Four small motors in a prosthetic palm each turn an M4 screw, whose nut draws a finger's tendon. This part holds the motors to the frame that guides the nuts. Datum: the motors' mounting face, on their shafts' axes; forward is toward the fingers, up toward the back of the hand.
- Motors: N20, side by side at 14 mm pitch. Boss 4 mm; two M1.6 threads, 9 apart across the hand, in a 1.5 mm plate; M1.6 × 3 screws.
- Frame: rear face 3.5 mm forward, top 4.8 mm up, floor 5.4 mm down, 55 mm wide. Three M2 threads in its top, 7.5 mm forward, at 0 and ±14 mm across.
- The screws' tips must touch steel balls in the frame's front wall, so that no tendon pulls on a gearbox. Allow 0.2 mm either way.
- A nut can run against this part with 46 N. Its tendon's knot, up to 2.5 mm across, sits behind it, 3.3 mm below the axis.
- 40 a year.

The position has to be set at assembly, and that decides the shape: an angle, with an upright wall for the motors and a plate that slides on the frame's top. The plate is 2.4 mm thick, and its three holes are slots with 0.2 mm of travel each way. It is pushed forward until the screws touch their balls, then screwed down.

The wall is 3.3 mm thick, just short of the frame's rear face. Recesses leave 1.6 mm under the motor screws' heads, so 1.4 mm of thread enters the motor's plate. The M4 screws pass through with clearance. As the wall is also the nuts' last stop, it has a slot right through it, 3.2 mm wide, for each tendon's knot. A pocket 2 mm deep is too shallow: a 2.5 mm knot stands out of it by 0.5 mm and is crushed by the nut's 46 N. The slot gives the knot 3.3 mm, up to the motor's plate. Nut and bracket can each sit up to 0.15 mm to one side, so the knot needs 2.5 + 2 × 0.3 = 3.1 mm of width. The motor's boss keeps 260 degrees of its hole, which still centres it.

PETG, printed solid on its top plate, so the wall rises from the bed without support.

The model, in build123d:

```python
"""Motor bracket. It is pushed forward until the screws touch their balls, and then screwed down, so that the tendons don't pull on the gearboxes.

The brief's datum lies at x = -79, y = 3.2, z = 0; forward is -x, up is +y, and z runs across the hand.
"""

from build123d import *

PLAY = 0.25  # between printed faces that move
M16 = (1.6, 3, 1.6, 1.5)
M4 = (4, 7, 4, 3)
M2_CLEAR = 2.3
MOTOR_BOSS = 4
MOTOR_SCREW_AT = 4.5
MOTOR_WALL, MOTOR_SEAT = 3.3, 1.6  # the wall that carries it, and what is left of it under the screw heads
KNOT_ROOM = 3.2  # for a knot of 2.5, with nut and bracket each up to 0.15 to one side
MOTOR_X, MOTOR_Y, DRIVE_PITCH = -79, 3.2, 14
DRIVE_Z, RIB_Z = [(1.5 - i) * DRIVE_PITCH for i in range(4)], (DRIVE_PITCH, -DRIVE_PITCH)
FRAME_FLOOR = (-4.8, -2.2)
FRAME_TOP = 8
BRACKET_T, BRACKET_FRONT, BRACKET_SCREW_X, BRACKET_GAP = 2.4, -94, -86.5, 0.2
ROD_L = 55
NUT_CLOSED = MOTOR_X - MOTOR_WALL  # the wall's front, where the nut's rear face stops at the closed end of its travel
ON_END = (Align.CENTER, Align.CENTER, Align.MIN)
X, Y, Z = Vector(1, 0, 0), Vector(0, 1, 0), Vector(0, 0, 1)


def facing(point, way):
    """The place at a point whose z points a given way."""
    return Plane(point, z_dir=way).location


def slab(x, y, z, mode=Mode.ADD):
    """A block between two x, two y and two z."""
    with Locations((sum(x) / 2, sum(y) / 2, sum(z) / 2)):
        Box(abs(x[1] - x[0]), abs(y[1] - y[0]), abs(z[1] - z[0]), mode=mode)


def peg(start, way, d, length, mode=Mode.ADD):
    with Locations(facing(start, way)):
        Cylinder(d / 2, length, align=ON_END, mode=mode)


def bore(start, way, d, depth):
    peg(start, way, d, depth, Mode.SUBTRACT)


def both(size):
    return -size / 2, size / 2


def cut_motor_seat(face, way, across):
    """Holes for the front of an N20."""
    bore(face, way, MOTOR_BOSS + 0.2, MOTOR_WALL)
    for side in (1, -1):
        screw = face + across * (side * MOTOR_SCREW_AT)
        bore(screw, way, M16[0] + 0.2, MOTOR_WALL)
        bore(screw + way * MOTOR_SEAT, way, M16[1] + 0.3, MOTOR_WALL)


top = FRAME_TOP + BRACKET_T
with BuildPart() as part:
    slab((MOTOR_X, NUT_CLOSED), (FRAME_FLOOR[1], top), both(ROD_L))
    slab((MOTOR_X, BRACKET_FRONT), (FRAME_TOP, top), both(ROD_L))
    for z in DRIVE_Z:
        cut_motor_seat(Vector(MOTOR_X, MOTOR_Y, z), -X, Z)
        bore((MOTOR_X - MOTOR_SEAT, MOTOR_Y, z), -X, M4[0] + 2 * PLAY, MOTOR_WALL)
        slab((MOTOR_X, NUT_CLOSED), (FRAME_FLOOR[1], MOTOR_Y), (z - KNOT_ROOM / 2, z + KNOT_ROOM / 2), Mode.SUBTRACT)  # room for the tendon's knot, right through the wall
    for z in (0, *RIB_Z):
        with BuildSketch(Plane((BRACKET_SCREW_X, top, z), x_dir=X, z_dir=-Y)):
            SlotCenterToCenter(2 * BRACKET_GAP, M2_CLEAR)
        extrude(amount=BRACKET_T, mode=Mode.SUBTRACT)

result = part.part
```
